A compression spring in a welding-torch sensor pushes against a brass flange that carries welding current. Something must stand between them, so that no current enters the spring.

Heights are taken from the flange's face.
- The flange has a central recess, 16 mm across and 3 mm deep. A tube's collar fills its lower half, up to -1.5 mm.
- The housing bore round the part is 26 mm.
- The spring is 20 mm outside and 12.8 inside, on a 14 × 20 × 0.5 mm shim. It presses with 350 N at rest and 690 N at full travel.
- The tube's 11.4 mm head must pass through from the flange side, wearing an O-ring that stands out to 12.6 mm.
- A sliding guide, 25.94 mm outside and 20.6 inside, stands at height 9.5 and must be stopped after 3.5 mm. In a crash 1000 N arrives in all.
- The sensor sells 1,000 a year.

Cotton-phenolic insulates and takes compression without creeping much, and at this size it is a quick turned part.

The spring and its shim stand on a 2 mm base, inside a 20.6 mm bore that keeps the 20 mm spring central. Round it a rim rises to 6 mm, and this height is the travel stop: the guide starts at 9.5 and lands after 3.5 mm. In a 1000 N crash the spring already carries 690 N, so the rim sees about 310 N on some 137 mm², a little over 2 MPa.

A 15.9 mm spigot, 1.4 mm long, centres the part in the flange and ends 0.1 mm above the tube's collar. It traps the tube without squeezing it. The hole is 12.4 mm, wide enough for the tube's head, but its 12.6 mm O-ring is squeezed by 0.1 mm all round on the way through. A sharp lower edge could nick the ring, so a 0.3 mm chamfer opens the mouth to 13 mm and leads it in. Outside, 25.9 mm leaves 0.05 mm all round in the housing.

The part in CadQuery (millimetres):

```python
"""Spring seat."""

import cadquery as cq

CENTRING_D = 16
BORE_D = 26
GUIDE_BORE = 12.4
SKIRT_BORE = 20.6
SEAT_BASE, SEAT_RIM, SEAT_SPIGOT, SEAT_PLAY = 2, 6, 1.4, 0.1
SEAT_CHAMFER = 0.3
SEAT_OUTSIDE = [(CENTRING_D - SEAT_PLAY, -SEAT_SPIGOT), (CENTRING_D - SEAT_PLAY, 0), (BORE_D - SEAT_PLAY, 0), (BORE_D - SEAT_PLAY, SEAT_RIM)]
SEAT_INSIDE = [(GUIDE_BORE, -SEAT_SPIGOT), (GUIDE_BORE, SEAT_BASE), (SKIRT_BORE, SEAT_BASE), (SKIRT_BORE, SEAT_RIM)]


def half_section(outside, inside):
    """The section of a round piece, from its two outlines."""
    corners = outside + inside[::-1]
    return cq.Workplane("XZ").polyline([(d / 2, z) for d, z in corners]).close()


seat = (
    half_section(SEAT_OUTSIDE, SEAT_INSIDE)
    .revolve(360, (0, 0), (0, 1))
    # both outer edges of the flange
    .edges(cq.selectors.RadiusNthSelector(-1))
    .chamfer(SEAT_CHAMFER)
    # both edges of the spigot's end; the inner chamfer leads the tube's O-ring in
    .faces("<Z")
    .edges()
    .chamfer(SEAT_CHAMFER)
    # the mouth of the skirt bore
    .faces(">Z")
    .edges(cq.selectors.RadiusNthSelector(0))
    .chamfer(SEAT_CHAMFER)
)

result = seat
```
